Design the output half of a reducer's rotating carrier, 8,000 a year. Heights run from the reducer's rear face; the output face is at 84 mm.

- Robot arm: 160 H7 bore; 12 M8 on 144 mm at ±9 and ±21 degrees, and 6 M10 on 112 mm at ±10 degrees, from lines at 60, 180 and 300 degrees.
- A 160 mm seal lip runs at about height 65. A bearing of 140 mm bore sits between 46 and 62.
- Three cranks stand on a radius of 42 mm at 0, 120 and 240 degrees. Their 40 mm bearing cups end at height 60.25 and push outward with 5.9 kN. Their 58.5 mm gears turn at 68 to 76, driven by a central 32.6 mm gear that enters from the rear.
- A rear plate joins at height 23, through openings in two discs that orbit by 1.5 mm between heights 24 and 46. Each opening has 12 mm corners, centred 39 mm out on those lines and 51 mm out at ±17 degrees.
- Loads: 3,920 N m torque, 3,800 N m tilting, 7,840 N thrust.

The posts that reach the rear plate carry half the torque and the rear bearing's load, so they are forged in one piece with the body. 42CrMo4, quenched and tempered, gives strong threads and firm seats.

Each post follows its opening with 10 mm corners, which leaves 2 mm all round: 1.5 for the orbit and 0.5 spare. Its end takes two M10 threads, 51 mm out, and a taper pin hole. One of the three pin holes stands 2 mm further out, so the rear plate fits one way only.

Three 70 mm pockets, 18 mm deep, sink the gears below the output face and run together in the middle, where the central gear meshes. The pocket wall thins to 3 mm, and to less at the chamfered face, but the seal lip runs below the floor, on solid metal. Under the floor, 19 mm of web holds the crank cups. A retaining ring groove ends at height 62 and has 4 mm of steel behind it. The centre hole is 38 mm.

The model, in build123d:

```python
"""Output carrier."""

import math
from build123d import *

INPUT_TEETH = 16
SPUR_TEETH = 32
CRANKS = 3
EDGE = 0.5  # chamfer on machined edges
LEAD_IN = 1  # chamfer on pilots and bearing seats
BEARING_PRESS = 0.02  # m5 on the carrier and n6 on the cranks, in the bearings' inner rings
CUP_PRESS = 0.02  # P6 in the carrier: never loose, and light enough to press a cup on to its preload
MODULE = 1.75
CRANK_R = MODULE * (INPUT_TEETH + SPUR_TEETH) / 2
PIN_ZONE_Z = (24, 46)
MAIN_BORE = 140
MAIN_W = 16
MAIN_SEAT_D = MAIN_BORE + BEARING_PRESS
LENGTH = 84
OUTPUT_D = 160  # h7 pilot, and the seal's running face
SHOULDER_Z = PIN_ZONE_Z[1] + MAIN_W
WASHER_T = 1
POST_Z = (PIN_ZONE_Z[0] - WASHER_T, PIN_ZONE_Z[1] + WASHER_T)
POCKET_D, POCKET_DEPTH, FACE_CHAMFER = 70, 18, 0.7
LEDGE_D, LEDGE_DEPTH = 62, 8
CUSP_D = 52
CENTRE_D = 38
POST_ANGLE = 180 / CRANKS
OUTPUT_HOLES = (  # thread, pitch circle, angles from a post, depth of thread and of drilling
    (8, 144, (-21, -9, 9, 21), 12, 17),
    (10, 112, (-10, 10), 16, 22),
)
POST_CORNER_R = 10
SCREW_R, SCREW_ANGLE = 51, 17  # two screws in each post
SCREW_D = 10
SCREW_THREAD_DEPTH, SCREW_DRILL_DEPTH = 21, 26
DOWEL_R, DOWEL_ODD = 39, 2  # one dowel stands further out, so that the halves go together one way only
DOWEL_D = 8
DOWEL_TAPER = 1 / 50
DOWEL_PRESS = 0.01  # driven half a millimetre past hand tight
DOWEL_TIP_Z = POST_Z[0] + 12
DOWEL_DRILL_D, DOWEL_HOLE_DEPTH, DOWEL_DRILL_DEPTH = 7.7, 15, 17  # in the posts
PITCH = {5: 0.8, 6: 1, 8: 1.25, 10: 1.5}  # ISO metric coarse
DRILL_POINT = 140
TAPER_OD = 40
TAPER_T = 13.25
CUP_SEAT_D = TAPER_OD - CUP_PRESS
CUP_Z = (POST_Z[0] - TAPER_T, POST_Z[1] + TAPER_T)
RING_T, RING_GROOVE_D, RING_GROOVE_W = 1.75, 42.5, 1.85
SHIM_T = 1.5
RING_SEAT_Z = (CUP_Z[0] - SHIM_T - RING_T, CUP_Z[1] + RING_T)  # the grooves' outer flanks, which take the preload
DOWN = (Align.CENTER, Align.CENTER, Align.MAX)


def polar(radius, angle):
    return radius * math.cos(math.radians(angle)), radius * math.sin(math.radians(angle))


def around(radius, count, phase=0):
    return [polar(radius, phase + 360 * k / count) for k in range(count)]


def by_posts(radius, angles):
    return [polar(radius, post + angle) for post in POST_ANGLES for angle in angles]


POST_ANGLES = [POST_ANGLE + 360 * k / CRANKS for k in range(CRANKS)]
CRANK_XY = around(CRANK_R, CRANKS)
SCREW_XY = by_posts(SCREW_R, (-SCREW_ANGLE, SCREW_ANGLE))
DOWEL_XY = [polar(DOWEL_R + DOWEL_ODD * (post == 180), post) for post in POST_ANGLES]


def section(*corners):
    """Half section for a revolve, from corners (diameter, z) or (diameter, z, chamfer)."""
    points = [Vector(corner[0] / 2, corner[1]) for corner in corners]
    outline = []
    for k, (corner, point) in enumerate(zip(corners, points)):
        beside = (points[k - 1], points[(k + 1) % len(points)])
        outline += [point + (other - point).normalized() * corner[2] for other in beside] if len(corner) > 2 else [point]
    with BuildSketch(Plane.XZ) as sketch:
        with BuildLine():
            Polyline(*outline, close=True)
        make_face()
    return sketch.sketch


def through_hole(d, length, top=EDGE, bottom=EDGE, end_d=None):
    """A hole from z = 0 down through length, with chamfered mouths; end_d tapers it."""
    end_d = end_d or d
    mouth = [(d + 2 * top, 0), (d, -top)] if top else [(d, 0)]
    foot = [(end_d, bottom - length), (end_d + 2 * bottom, -length)] if bottom else [(end_d, -length)]
    with BuildPart() as hole:
        revolve(section((0, 0), *mouth, *foot, (0, -length)), Axis.Z)
    return hole.part


def blind_hole(d, depth, drill_d, drill_depth, end_d=None):
    """A tapped or tapered hole from z = 0 down, with its chamfer and the drilled end beyond it."""
    with BuildPart() as hole:
        revolve(section((0, 0), (d + 2 * EDGE, 0), (d, -EDGE), (end_d or d, -depth), (drill_d, -depth), (drill_d, -drill_depth), (0, -drill_depth - drill_point(drill_d))), Axis.Z)
    return hole.part


def drill_point(d):
    return d / 2 / math.tan(math.radians(DRILL_POINT / 2))


def tap_drill(d):
    return round(d - PITCH[d] + 0.01, 1)


def dowel_bore(z):
    """Diameter of the taper hole that runs through the rear plate into a post."""
    return DOWEL_D - DOWEL_PRESS + (DOWEL_TIP_Z - z) * DOWEL_TAPER


def at_height(places, z):
    return [(x, y, z) for x, y in places]


def post_corners(angle, grow=0):
    """A post's outline, widened all round by grow: the six points, anticlockwise, at which its lines and arcs meet."""
    r = POST_CORNER_R + grow
    nose, screw = Vector(DOWEL_R, 0), Vector(polar(SCREW_R, SCREW_ANGLE))
    out = (screw - nose).normalized().rotate(Axis.Z, 90) * r
    half = [Vector(polar(SCREW_R + r, SCREW_ANGLE)), screw + out, nose + out]
    points = [*half, *(Vector(p.X, -p.Y) for p in half[::-1])]
    return [tuple(p.rotate(Axis.Z, angle))[:2] for p in points]


def post_outlines(grow=0):
    r = POST_CORNER_R + grow
    with BuildSketch() as sketch:
        for angle in POST_ANGLES:
            a, b, c, d, e, f = post_corners(angle, grow)
            with BuildLine():
                RadiusArc(a, b, -r)
                Line(b, c)
                RadiusArc(c, d, -r)
                Line(d, e)
                RadiusArc(e, f, -r)
                RadiusArc(f, a, -(SCREW_R + r))
            make_face()
    return sketch.sketch


floor = LENGTH - POCKET_DEPTH
body = section(
    (CENTRE_D, POST_Z[1]), (MAIN_SEAT_D, POST_Z[1], LEAD_IN), (MAIN_SEAT_D, SHOULDER_Z), (OUTPUT_D, SHOULDER_Z, EDGE),
    (OUTPUT_D, LENGTH, FACE_CHAMFER), (LEDGE_D, LENGTH), (LEDGE_D, LENGTH - LEDGE_DEPTH), (CUSP_D, LENGTH - LEDGE_DEPTH),
    (CUSP_D, floor), (CENTRE_D, floor, LEAD_IN))
posts = post_outlines()
pocket = through_hole(POCKET_D, POCKET_DEPTH, FACE_CHAMFER, 0)
crank_bore = through_hole(CUP_SEAT_D, floor - POST_Z[1], top=0)
output_holes = [(blind_hole(d, depth, tap_drill(d), drilled), by_posts(pcd / 2, angles)) for d, pcd, angles, depth, drilled in OUTPUT_HOLES]
screw_hole = blind_hole(SCREW_D, SCREW_THREAD_DEPTH, tap_drill(SCREW_D), SCREW_DRILL_DEPTH)
dowel_hole = blind_hole(dowel_bore(POST_Z[0] + EDGE), DOWEL_HOLE_DEPTH, DOWEL_DRILL_D, DOWEL_DRILL_DEPTH, dowel_bore(POST_Z[0] + DOWEL_HOLE_DEPTH))
with BuildPart() as carrier:
    revolve(body, Axis.Z)
    extrude(Pos(0, 0, POST_Z[0]) * posts, POST_Z[1] - POST_Z[0], dir=(0, 0, 1))
    with Locations(*at_height(CRANK_XY, LENGTH)):
        add(pocket, mode=Mode.SUBTRACT)
    with Locations(*at_height(CRANK_XY, floor)):
        add(crank_bore, mode=Mode.SUBTRACT)
    with Locations(*at_height(CRANK_XY, RING_SEAT_Z[1])):
        Cylinder(RING_GROOVE_D / 2, RING_GROOVE_W, align=DOWN, mode=Mode.SUBTRACT)
    for hole, places in output_holes:
        with Locations(*at_height(places, LENGTH)):
            add(hole, mode=Mode.SUBTRACT)
    for hole, places in ((screw_hole, SCREW_XY), (dowel_hole, DOWEL_XY)):
        with Locations(*at_height(places, POST_Z[0])):
            add(hole, rotation=(180, 0, 0), mode=Mode.SUBTRACT)

result = carrier.part
```
